- 3,600 a year, for the jaws of a sprue gripper on a take-out robot.
- Job: cushion and grip a round plastic sprue up to 20 mm thick that lies along the jaw. The robot pulls it lengthwise with 2 N; each jaw presses with about 12 N.
- Seat: a flat metal plate 15 mm wide, 20 long and 3.5 thick. From its tip, four 3.5 mm through holes lie at 5 and 15 mm, 4 mm either side of the centre line; their mouths on the pad's side are chamfered 0.3 mm. On the far side each opens into a recess 4.5 mm across and 1.5 deep, which must hold whatever comes through.
- Open, two such plates face each other 31 mm apart, and the 20 mm sprue must enter freely.
- Sprues are at up to 80 °C and must not be scratched. Pads are replaced by hand.

A sprue lying along the jaw would roll off a flat pad, so the face is a shallow trough along the pad's length, 26 mm in radius and 1.1 mm deep. Ribs run across it at 1.5 mm pitch, 0.2 mm deep. They stand square to the robot's pull, where they help the grip most.

The pad is 15 × 19 mm, as wide as its plate. It is 4.2 mm thick at the sides and 3.1 mm in the trough, so two open pads leave 31 - 8.4 = 22.6 mm at their narrowest.

Silicone stands the heat and doesn't scratch, and a mould forms trough, ribs and studs at once. The four studs have 3.5 mm necks. Their 4.3 mm heads taper to 2.8 mm so that they can be pulled through the holes, and a square shoulder then holds in the recess. Four of them keep the wide pad's corners down.

The studs are 3.5 mm long, no more than the plate's thickness, so a bare head never stands out of its hole to be gripped. Each head therefore has a tail on its tip, 2.8 mm thick and 8 mm long. Before the head enters its hole, the tail already stands 8 - 3.5 = 4.5 mm out behind the plate, where pliers can pull it. It is cut off flush once the pad is seated.

The part in CadQuery (millimetres):

```python
"""Wide pad. Back on z = 0, tip at y = 0; hollow along its length and ribbed across."""

import cadquery as cq

BREAK = 0.3
JAW_TIP = 50
WIDE_W = 15
WIDE_IN = 15.5
WIDE_OUT = 19
STUD_YS = (35, 45)
STUD_ROW = 4
RECESS_DEPTH = 1.5
STUD_D, STUD_HEAD_D, STUD_TIP_D, STUD_RIM = 3.5, 4.3, 2.8, 0.25  # a cone leads the head in, and its square shoulder holds in the recess
STUD_TAIL = 8  # moulded on each head to pull it through, then cut off
WIDE_STUDS = [(side * STUD_ROW, y) for y in STUD_YS for side in (1, -1)]
PAD_T, PAD_L = 4.2, 19
HOLLOW_R, HOLLOW_DEPTH, RIB_PITCH, RIB_DEPTH, RIB_COUNT = 26, 1.1, 1.5, 0.2, 12


def turned(points):
    """Solid of revolution about z from its half section (radius, z)."""
    return cq.Workplane("XZ").polyline(points).close().revolve(360, (0, 0, 0), (0, 1, 0))


def stud_neck(length):
    """Half section from the recess's floor to the pad's back, where the hole is chamfered."""
    return [(STUD_D / 2, RECESS_DEPTH), (STUD_D / 2, length - BREAK), (STUD_D / 2 + BREAK, length), (0, length)]


def stud(length):
    return turned([(0, -STUD_TAIL), (STUD_TIP_D / 2, -STUD_TAIL), (STUD_TIP_D / 2, 0), (STUD_HEAD_D / 2, RECESS_DEPTH - STUD_RIM), (STUD_HEAD_D / 2, RECESS_DEPTH), *stud_neck(length)])


crest = PAD_T - HOLLOW_DEPTH
length, first = WIDE_OUT - WIDE_IN, -(PAD_L + RIB_COUNT * RIB_PITCH) / 2
ribs = [(first + k * RIB_PITCH / 2, crest - RIB_DEPTH * (k % 2)) for k in range(2 * RIB_COUNT + 1)]
hollow = (
    cq.Workplane("YZ")
    .polyline([(-PAD_L, crest), *ribs, (0, crest), (0, crest + HOLLOW_R), (-PAD_L, crest + HOLLOW_R)])
    .close()
    .revolve(360, (0, crest + HOLLOW_R, 0), (1, crest + HOLLOW_R, 0))
)
part = (
    cq.Workplane("XY")
    .box(WIDE_W, PAD_L, PAD_T, centered=(True, False, False))
    .translate((0, -PAD_L, 0))
    .cut(hollow)
)
for x, y in WIDE_STUDS:
    part = part.union(stud(length).translate((x, y - JAW_TIP, -length)))

result = part
```
